The rear of a chuck's cavity needs closing against chips, and the same part must keep the scroll inside from sliding back; 1,500 a year. Measured forward from the end of the central hub on which it rests, the scroll's back face, 38 to 49 mm across, lies at 22.1 mm when pushed fully forward and should keep 0.1 to 0.3 mm of end play, while two opposite pinions, already fitted, have 6 mm pilots crossing at 12.5 mm and teeth that start 24.5 mm from the axis. The hub is 37.95 mm across with a 22 mm bore that stays open for bar and three M3 threads on a 31 mm circle, at 30°, 150° and 270° from the pinions' line; the cavity is 70.5 mm wide, a spigot ends 3.5 mm behind the hub's end, and the key's force pushes the scroll forward, so the load is light.

It needs a disc to close the cavity and a collar to reach the scroll, so I turn both in one from cast-iron bar. Iron runs well against the scroll's hardened back.

The disc is 70 mm across and 3 mm thick, which leaves 0.25 mm to the cavity's wall and 0.5 mm to the spigot. Its bore is 22 mm, as in the hub. The three M3 screws are countersunk, so nothing stands out toward the spigot.

The collar is 21.9 mm high and leaves the scroll 0.2 mm of end play. Its 38.4 mm bore slips over the hub, and at 46 mm outside it stays 1.5 mm inside the pinions' teeth.

The pinions are in place first, so the collar has two notches 9 mm wide, open at its front end. They slide over the 6 mm pilots with 1.5 mm on each side and stop 1.5 mm behind them.

CAD program (CadQuery, mm):

```python
"""Cover."""

from math import cos, radians, sin
import cadquery as cq

CLEAR = {3: 3.4, 5: 5.5, 8: 9}  # ISO 273 clearance holes
BOLT_ANGLES = (75, 195, 315)
CHUCK_L = 55
CHUCK_BORE = 22
RECESS_H = 3.5
PINION_ANGLES = (45, 225)
PINION_DEPTH = 36
COVER_D = 70
COVER_T = 3
COVER_CIRCLE = 31
COLLAR_D, COLLAR_BORE, COLLAR_NOTCH, COVER_SINK = 46, 38.4, 9, 6.8
HUB_END = CHUCK_L - RECESS_H - COVER_T
SCROLL_BACK = 26.5
END_PLAY = 0.2
COLLAR_H, NOTCH_FLOOR = HUB_END - SCROLL_BACK - END_PLAY / 2, HUB_END - PINION_DEPTH - COLLAR_NOTCH / 2
UNDERSIDE = cq.Plane(origin=(0, 0, -COVER_T), xDir=(1, 0, 0), normal=(0, 0, -1))  # local y is -y


def polar(r, angle):
    return r * cos(radians(angle)), r * sin(radians(angle))


def turned(*outline):
    """A solid of revolution about z, from (radius, z) corners."""
    return cq.Workplane("XZ").polyline(outline).close().revolve(360, (0, 0, 0), (0, 1, 0))


notch = (
    cq.Workplane("XY")
    .box(COVER_D, COLLAR_NOTCH, COLLAR_H, centered=(True, True, False))
    .rotate((0, 0, 0), (0, 0, 1), PINION_ANGLES[0])
    .translate((0, 0, NOTCH_FLOOR))
)

cover = (
    turned((CHUCK_BORE / 2, -COVER_T), (COVER_D / 2, -COVER_T), (COVER_D / 2, 0), (COLLAR_D / 2, 0), (COLLAR_D / 2, COLLAR_H), (COLLAR_BORE / 2, COLLAR_H), (COLLAR_BORE / 2, 0), (CHUCK_BORE / 2, 0))
    .cut(notch)
    .copyWorkplane(cq.Workplane(UNDERSIDE))
    .pushPoints([polar(COVER_CIRCLE / 2, -a) for a in BOLT_ANGLES])
    .cskHole(CLEAR[3], COVER_SINK, 90, COVER_T)
)

result = cover
```
